A hand-powered tube bender stands on a column. This part joins the column to the machine's head, which must come off again. Sizes start from the column's axis.

- Below it is an upright steel tube, 70 mm square with a 5 mm wall and 10 mm corners. This joint is permanent.
- Above it lies a flat steel bar, 25 mm thick, with four M16 threads on a 92 mm square. The square is parallel to the column's sides.
- The screws go in from below, beside the column.
- The head weighs about 115 kg.
- The operator pushes with up to 500 N, as far as 1.43 m from the column's axis and 73 mm above the bar's underside. That is 715 N m of twist and 36 N m of tilt.
- The column's upper end must stay vented while it is joined and coated.
- It stands in a dry workshop. We need 500 a year.

The part has to weld to a tube below and bolt to a flat bar above, so I make it a flat plate of S235, which welds easily. A laser cuts the outline and all the holes, and no tool has to be paid for.

The plate is 126 mm square and 12 mm thick. Four 17.5 mm holes on the 92 mm square take M16 bolts. They sit off the column's corners, where about 6 mm stays free between each washer and the tube. The weld bead needs that room.

Twist is the main load. The bolts stand 65 mm from the axis, so each sees 715 / (4 x 0.065) = 2.8 kN sideways. That is about 18 N/mm² on an M16 thread, even without friction under the bar.

A 12 mm hole in the middle lets hot gas out of the column during welding. The bar covers it later. The corners are rounded to 12 mm.

The model, in CadQuery:

```python
"""Top plate."""

import cadquery as cq

PLATE = 12
M16 = 16
CLEAR = {M16: 17.5}
SEAT, SEAT_BOLTS, VENT_D = (126, 126), (92, 92), 12


result = (
    cq.Workplane("XY")
    .rect(*SEAT)
    .extrude(PLATE)
    .edges("|Z")
    .fillet(PLATE)
    .faces(">Z")
    .workplane(origin=(0, 0, PLATE))
    .rarray(*SEAT_BOLTS, 2, 2)
    .hole(CLEAR[M16])
    .faces(">Z")
    .workplane(origin=(0, 0, PLATE))
    .hole(VENT_D)
)
```
